Needed: a cover for the spring end of an air valve, 100,000 a year, fitting only one way round. Datum: joint face and bore axis; x across, y up, seen from outside.

- The body's face is 22 x 35 mm, with a 13 mm boss 3.5 mm high on the axis.
- The 9.7 mm spool ends flush with the joint at rest and comes out 4 mm when shifted.
- Its return spring (5.4 outside, 4.1 inside) stands in an 11 mm deep pocket in the spool. It must be 16 mm long at rest, and pushes with up to 14 N.
- Air from a 2.1 mm passage at (7.5, 13) must reach the spool's end.
- A rubber gasket, 1.3 wide and 1.8 high, runs round both: outer radius 8.9 round the axis, 2.4 round the passage.
- M2.5 pan screws, heads 2.1 high on 0.6 washers, go 4 mm into the body at (-7.5, 13.3) and (7.5, -13.3).
- The body has one 3 mm hole, 2.5 deep, at (-8, -14.5).

Proof pressure is 12 bar.

Every hollow here can face the joint or the outside, so zinc die casting makes the whole shape along one pull, with no cutting.

A 14.5 mm room, 4.3 deep, clears the boss and leaves 0.3 mm beyond the spool's travel. The spring needs 16 - 11 = 5 mm below the joint, so its seat is sunk 0.7 mm further. A 3.4 mm pin centres it from inside. With 1.5 mm of zinc behind the seat, the cover comes to 6.5 mm.

The gasket recess is 1.4 deep, which squeezes the 1.8 mm rubber by 22%. It surrounds passage and room together, so it also leads the air to the spool.

At 12 bar the pear-shaped area of 326 mm² loads the two screws with about 390 N. Their seats are 3.4 mm from the joint, which suits a standard 8 mm screw and hides the heads in corner recesses. A single cast dowel stops the cover from going on upside down.

The part in CadQuery (millimetres):

```python
"""End cover."""

from math import acos, atan2, cos, pi, sin
import cadquery as cq

WIDTH, HEIGHT, CORNER_R = 22, 35, 1
AXIS_Z = HEIGHT / 2
AIR_Z = 30.5
PASSAGE_Y = -7.5
SCREW_CLEAR = 2.9
SCREW_Y = 7.5
SCREW_Z = 13.3
SCREWS = ((-SCREW_Y, SCREW_Z), (SCREW_Y, -SCREW_Z))
DOWEL_D = 2.85
DOWEL_L = 2
DOWEL_Y = 8
DOWEL_Z = 14.5
HOUSING_DOWELS = ((DOWEL_Y, DOWEL_Z), (-DOWEL_Y, -DOWEL_Z))  # the cap at the valve's other end has both
COVER_DOWELS = HOUSING_DOWELS[1:]  # only one, so that the cover goes on one way round
SHALLOW_DRAFT = 3
CORE_DRAFT = 2
FLANGE_EDGE_R = 0.6
WALL = 1.5
ROOT_R = 0.4
CORING_R = 1.3
POST_R = 2
COVER_L, COVER_FLANGE, COVER_RECESS, COVER_EDGE_R, COVER_DRAFT = 6.5, 3.4, (2.5, 9.7, 4), 0.7, 1.2
ROOM_D, ROOM_DEPTH, PIN_D, PIN_H = 14.5, 4.3, 3.4, 3.5  # room for the boss and the spool's travel, spring pin
SPRING_SEAT_D, SPRING_SEAT_DEPTH = 6.6, COVER_L - WALL  # sunk into the room's floor, round the pin
SEAT_R, SEAT_EAR_R, SEAT_DEPTH = 9, 2.5, 1.4  # gasket recess round bore and air passage


def rounded_rect(width, height, radius):
    return cq.Sketch().rect(width, height).vertices().fillet(radius)


def level(z):
    """Selects the edges that lie flat at height z."""
    return cq.selectors.BoxSelector((-WIDTH, -HEIGHT, z - 0.1), (WIDTH, HEIGHT, z + 0.1), boundingbox=True)


def cap_outside(length, flange, recess, edge_r, taper, dowels):
    """The drafted block of a cap, joint face on z = 0, with two corner recesses for the screws, and its dowels."""
    across, up, recess_r = recess
    x, y = across + WIDTH / 2, up + WIDTH / 2
    cap = (
        cq.Workplane("XY")
        .placeSketch(rounded_rect(WIDTH, HEIGHT, CORNER_R))
        .extrude(length, taper=taper)
        .faces(">Z")
        .edges()
        .fillet(edge_r)
    )
    recesses = (
        cq.Workplane("XY", origin=(0, 0, flange))
        .pushPoints([(-x, y), (x, -y)])
        .placeSketch(rounded_rect(WIDTH, WIDTH, recess_r))
        .extrude(length, taper=-SHALLOW_DRAFT)
    )
    cap = cap.cut(recesses)
    cap = (
        cap.edges(level(flange))
        .filter(lambda e: abs(e.Center().x) > WIDTH / 2 - CORNER_R or abs(e.Center().y) > AXIS_Z - CORNER_R)
        .fillet(FLANGE_EDGE_R)
    )
    for x, y in dowels:
        cap = cap.union(cq.Workplane("back", origin=(x, y, 0)).circle(DOWEL_D / 2).extrude(DOWEL_L, taper=CORE_DRAFT))
    return cap


def cover_outside():
    return cap_outside(COVER_L, COVER_FLANGE, COVER_RECESS, COVER_EDGE_R, COVER_DRAFT, COVER_DOWELS)


def gasket_outline(inset):
    """The pear shape round the bore and the return-air passage."""
    ear = cq.Vector(-PASSAGE_Y, AIR_Z - AXIS_Z)
    big, small, spread = SEAT_R - inset, SEAT_EAR_R - inset, acos((SEAT_R - SEAT_EAR_R) / ear.Length)
    heading = atan2(ear.y, ear.x)
    way, left, right = (cq.Vector(cos(heading + a), sin(heading + a)) for a in (0, spread, -spread))
    return (
        cq.Workplane("XY")
        .moveTo(*(left * big).toTuple()[:2])
        .threePointArc((way * -big).toTuple()[:2], (right * big).toTuple()[:2])
        .lineTo(*(ear + right * small).toTuple()[:2])
        .threePointArc((ear + way * small).toTuple()[:2], (ear + left * small).toTuple()[:2])
        .close()
    )


cover = cover_outside()
# Gasket recess, which also leads the return air behind the spool
cover = cover.cut(gasket_outline(0).extrude(SEAT_DEPTH, taper=SHALLOW_DRAFT))
# Room for the boss and the spool's travel
cover = cover.cut(cq.Workplane("XY").circle(ROOM_D / 2).extrude(ROOM_DEPTH, taper=SHALLOW_DRAFT))
# Coring below the gasket
coring_w = DOWEL_Y - POST_R + COVER_RECESS[0] - WALL
coring_h = AXIS_Z - SEAT_R - 2 * WALL
cover = cover.cut(
    cq.Workplane("XY", origin=(POST_R - DOWEL_Y + coring_w / 2, -HEIGHT / 2 + WALL + coring_h / 2, 0))
    .placeSketch(rounded_rect(coring_w, coring_h, CORING_R))
    .extrude(ROOM_DEPTH, taper=SHALLOW_DRAFT)
)
cover = cover.edges(level(ROOM_DEPTH)).fillet(ROOT_R)
# The spring's seat, and the pin that centres it
cover = cover.cut(
    cq.Workplane("XY", origin=(0, 0, ROOM_DEPTH))
    .circle(SPRING_SEAT_D / 2)
    .extrude(SPRING_SEAT_DEPTH - ROOM_DEPTH, taper=SHALLOW_DRAFT)
)
cover = cover.union(
    cq.Workplane("back", origin=(0, 0, SPRING_SEAT_DEPTH)).circle(PIN_D / 2).extrude(PIN_H, taper=SHALLOW_DRAFT)
)
cover = cover.edges(level(SPRING_SEAT_DEPTH)).fillet(ROOT_R)
for x, y in SCREWS:
    cover = cover.cut(
        cq.Workplane("back", origin=(x, y, COVER_FLANGE))
        .circle(SCREW_CLEAR / 2)
        .extrude(COVER_FLANGE, taper=-SHALLOW_DRAFT)
    )

result = cover
```
